Air has to be led into the right eyecup of some flying goggles so that the lens doesn't mist. The cup's top wall has a row of eight 1.3 mm holes, 18.4 mm between the first and last centres, on a curve of 56 mm radius seen from above. Rain and slipstream must not drive straight into them. Design the cover that catches air from the nose side and feeds the row.

The wall is 0.5 mm hard brass and slightly domed. Between the lens rim and the rubber cushion there is a band 9 mm wide, centred on the row. Keep the cover within 7 mm of the wall, so that it stays below the cushion's edge. You may pierce the wall beside the row, but heat above 250 °C would soften it. The finished cup is painted and sees salt air. 30,000 a year, and a mirrored set for the left.

What the row needs is a long blister, closed at the temple and open at the nose. I press it from 0.5 mm brass, the same metal as the wall, so that it can be soft-soldered below 250 °C and painted with the cup.

It is 7.2 mm wide and follows the row's curve. Near the mouth it is 4.2 mm high, and more toward the temple, where the wall falls away under its level top. The round top and ends let it be pressed in one stroke and leave the punch freely.

The nose end is cut off at a slant to make the mouth. Its opening is about 15 mm², against 8 x 1.33 = 10.6 mm² of holes, so the mouth doesn't choke them. The first hole lies over 6 mm inside it, out of the direct spray.

The foot is trimmed to the wall's dome with 0.1 mm left for solder. Two tabs, 1.3 mm wide, drop into 1.6 mm holes beside the row and hold the hood in place during heating.

The part in FreeCAD (millimetres):

```python
"""Right hood."""

import math
import FreeCAD as App
import Part
from FreeCAD import Vector

LENS_R = 56.8
CUP_T, CUP_DEPTH, CUP_ANGLE = 0.5, 13.5, 27
LEDGE, LEDGE_GAIN = 0.6, 0.4  # the wall steps in behind the lens, further where it flares, and seats the glass against a blow
NOSE_FLAT, TEMPLE_FLAT, TEMPLE_Z = 4.7, 8.5, 1.8  # flat seats for the hinge leaf and the lugs
# angle, height and flare
BROW = [(-4.5, NOSE_FLAT, 1), (-1.2, 8.5, 2), (8.5, 12.5, 3.6), (20, 16, 4.2), (35, 18, 4.3),
        (50, 18, 4), (65, 16.8, 3.6), (79.5, 14, 3.6), (85, TEMPLE_Z + TEMPLE_FLAT, 4)]
CHEEK = [(85, TEMPLE_Z - TEMPLE_FLAT, 4), (-4.5, -NOSE_FLAT, 1)]  # the far ends of the flats at the temple and at the nose
HOOD_ANGLES, HOOD_R, HOOD_H, MOUTH_AT, MOUTH_TURN = (32, 37.5, 58), 3.6, 4.2, 1.8, 35
SOLDER_GAP = 0.1  # under the hood's foot
HOOD_SKIRT, HOOD_TAB_AT, HOOD_TAB_W, HOOD_TAB_L = 4.6, 0.3, 1.3, 0.9  # its skirt is trimmed to the wall, and leaves two tabs that locate it in holes
VENT_AT = 0.55
UP = Vector(0, 0, 1)


def on_lens(angle, height):
    turn = math.radians(angle - CUP_ANGLE)
    return Vector(LENS_R * math.sin(turn), height, LENS_R * math.cos(turn))


ROWS = [CHEEK[-1], *BROW, CHEEK[0]]
RIM = [on_lens(*row[:2]) for row in ROWS]
KNOTS = [0.0, 0.0]  # the flats' far ends share the knots of the brow's ends
for a, b in zip(RIM[1:-2], RIM[2:-1]):
    KNOTS.append(KNOTS[-1] + (b - a).Length)
KNOTS.append(KNOTS[-1])


def brow_line(points):
    """A line through a point for each row of BROW, in line with the flats at the nose and at the temple."""
    p, k = points[1:-1], KNOTS[1:-1]
    nose = (p[0] - points[0]).normalize() * ((p[1] - p[0]).Length / (k[1] - k[0]))
    temple = (points[-1] - p[-1]).normalize() * ((p[-1] - p[-2]).Length / (k[-1] - k[-2]))

    # settle the slopes at the inner points so that the curvature is continuous
    steps = [b - a for a, b in zip(k, k[1:])]
    slopes = [nose] + [Vector() for _ in p[1:-1]] + [temple]
    for _ in range(60):
        for i in range(1, len(p) - 1):
            a, b = 1 / steps[i - 1], 1 / steps[i]
            pull = (p[i] - p[i - 1]) * (3 * a * a) + (p[i + 1] - p[i]) * (3 * b * b)
            slopes[i] = (pull - slopes[i - 1] * a - slopes[i + 1] * b) * (0.5 / (a + b))

    poles = [p[0]]
    for i, step in enumerate(steps):
        poles += [p[i] + slopes[i] * (step / 3), p[i + 1] - slopes[i + 1] * (step / 3), p[i + 1]]
    line = Part.BSplineCurve()
    line.buildFromPolesMultsKnots(poles, [4] + [3] * (len(k) - 2) + [4], k, False, 3)
    return line.toShape()


def outward(line, forward):
    """For each row, the direction out of the cup, square to the line and to the forward direction."""
    return [f.cross(line.tangentAt(k)).normalize() for f, k in zip(forward, KNOTS)]


def wall_lines():
    """For each row, the points on the wall's outside at its front and rear."""
    ledges = [LEDGE + LEDGE_GAIN * row[2] for row in ROWS]
    rim = brow_line(RIM)
    back = [p + out * (row[2] + ledge) - UP * CUP_DEPTH
            for p, out, row, ledge in zip(RIM, outward(rim, [UP] * len(RIM)), ROWS, ledges)]
    forward = [p - q for p, q in zip(RIM, back)]
    front = [p + out * (CUP_T - ledge) for p, out, ledge in zip(RIM, outward(rim, forward), ledges)]
    rear = [q + out * (CUP_T - ledge) for q, out, ledge in zip(back, outward(brow_line(back), forward), ledges)]
    return front, rear


FRONT, REAR = wall_lines()
VENT_LINE = brow_line([f * (1 - VENT_AT) + r * VENT_AT for f, r in zip(FRONT, REAR)])
REAR_LINE = brow_line(REAR)


def nearest(line, distance):
    """The parameter at which a line's point has the least distance."""
    low, high = KNOTS[0], KNOTS[-1]
    for _ in range(80):
        third = (high - low) / 3
        a = line.valueAt(low + third)
        b = line.valueAt(high - third)
        if distance(a) < distance(b):
            high -= third
        else:
            low += third
    return (low + high) / 2


def on_wall(angle):
    """The parameter of the top wall's line straight above an angle on the lens."""
    near = on_lens(angle, 0) - UP * (VENT_AT * CUP_DEPTH)
    return nearest(VENT_LINE, lambda p: math.hypot(p.x - near.x, p.z - near.z))


def frame(origin, x, normal):
    """The placement with its x and z axes along the given directions."""
    return App.Placement(origin, App.Rotation(x, normal.cross(x), normal, "ZXY"))


def hood_seat():
    """The plane that touches the top wall: x along the wall, z outward."""
    k = on_wall(HOOD_ANGLES[1])
    at = VENT_LINE.valueAt(k)
    along = VENT_LINE.tangentAt(k)
    rear = REAR_LINE.valueAt(nearest(REAR_LINE, lambda p: (p - at).Length))
    return frame(at, along, along.cross(rear - at))


HOOD_SEAT = hood_seat()


def seat_point(angle):
    """A point of the wall's line in the hood's frame."""
    return HOOD_SEAT.inverse().multVec(VENT_LINE.valueAt(on_wall(angle)))


HOOD_PATH = Part.Arc(*[Vector(p.x, p.y, 0) for p in map(seat_point, HOOD_ANGLES)]).toShape()


def on_path(k):
    """The point and the direction at a fraction of the hood's path."""
    first, last = HOOD_PATH.FirstParameter, HOOD_PATH.LastParameter
    at = first + k * (last - first)
    return HOOD_PATH.valueAt(at), HOOD_PATH.tangentAt(at)


def section(k):
    """The frame square to the hood's path: x across, y up."""
    point, along = on_path(k)
    return frame(point, UP.cross(along), along)


def half():
    """A half section of the hood, for its round ends."""
    inner, spring, diagonal = HOOD_R - CUP_T, HOOD_H - HOOD_R, math.sqrt(0.5)
    foot_in, foot_out = Vector(inner, -HOOD_SKIRT, 0), Vector(HOOD_R, -HOOD_SKIRT, 0)
    spring_in, spring_out = Vector(inner, spring, 0), Vector(HOOD_R, spring, 0)
    top_in, top_out = Vector(0, HOOD_H - CUP_T, 0), Vector(0, HOOD_H, 0)
    return Part.Face(Part.Wire([
        Part.LineSegment(foot_in, foot_out).toShape(),
        Part.LineSegment(foot_out, spring_out).toShape(),
        Part.Arc(spring_out, Vector(HOOD_R * diagonal, spring + HOOD_R * diagonal, 0), top_out).toShape(),
        Part.LineSegment(top_out, top_in).toShape(),
        Part.Arc(top_in, Vector(inner * diagonal, spring + inner * diagonal, 0), spring_in).toShape(),
        Part.LineSegment(spring_in, foot_in).toShape(),
    ]))


def blister():
    """The section carried along the hood's path and round its ends."""
    inner, spring, radius = HOOD_R - CUP_T, HOOD_H - HOOD_R, HOOD_PATH.Curve.Radius
    left = Part.makePolygon([
        Vector(-HOOD_R, spring, 0),
        Vector(-HOOD_R, -HOOD_SKIRT, 0),
        Vector(-inner, -HOOD_SKIRT, 0),
        Vector(-inner, spring, 0),
    ])
    right = Part.makePolygon([
        Vector(inner, spring, 0),
        Vector(inner, -HOOD_SKIRT, 0),
        Vector(HOOD_R, -HOOD_SKIRT, 0),
        Vector(HOOD_R, spring, 0),
    ])
    outside = Part.Arc(Vector(HOOD_R, spring, 0), Vector(0, HOOD_H, 0), Vector(-HOOD_R, spring, 0)).toShape()
    inside = Part.Arc(Vector(-inner, spring, 0), Vector(0, HOOD_H - CUP_T, 0), Vector(inner, spring, 0)).toShape()
    profile = Part.Face(Part.Wire([outside, *left.Edges, inside, *right.Edges]))

    sides = profile.revolve(Vector(radius, 0, 0), Vector(0, 1, 0), math.degrees(HOOD_PATH.Length / radius))
    sides.Placement = section(0)
    start = half().revolve(Vector(0, 0, 0), Vector(0, 1, 0), 180)
    start.Placement = section(0)
    end = half().revolve(Vector(0, 0, 0), Vector(0, -1, 0), 180)
    end.Placement = section(1)
    return sides.fuse(start).fuse(end)


def make_hood():
    # the foot is trimmed straight across to the wall's curve
    foot = [Vector(p.x, -3 * HOOD_R, p.z + SOLDER_GAP)
            for p in map(seat_point, range(HOOD_ANGLES[0] - 7, HOOD_ANGLES[2] + 8, 4))]
    curve = Part.BSplineCurve()
    curve.interpolate(foot)
    below = Part.makePolygon([foot[-1], foot[-1] - UP * HOOD_SKIRT, foot[0] - UP * (2 * HOOD_SKIRT), foot[0]])
    wall = Part.Face(Part.Wire([curve.toShape(), *below.Edges])).extrude(Vector(0, 6 * HOOD_R, 0))

    point, along = on_path(HOOD_TAB_AT)
    across = UP.cross(along)
    for side in (1, -1):
        tab = point + across * (side * (HOOD_R - CUP_T / 2))
        wall = wall.cut(Part.makeBox(HOOD_TAB_W, 8 * HOOD_R, 2 * HOOD_TAB_L,
                                     Vector(tab.x - HOOD_TAB_W / 2, -4 * HOOD_R, -HOOD_TAB_L)))

    point, along = on_path(0)
    turn = math.radians(MOUTH_TURN)
    facing = along * math.cos(turn) + UP.cross(along) * math.sin(turn)
    mouth = Part.makeBox(8 * HOOD_R, 8 * HOOD_R, 4 * HOOD_R, Vector(-4 * HOOD_R, -4 * HOOD_R, -4 * HOOD_R))
    mouth.Placement = frame(point - facing * MOUTH_AT, UP, facing)
    return blister().cut(mouth).cut(wall).removeSplitter()


result = make_hood()
Part.show(result)
```
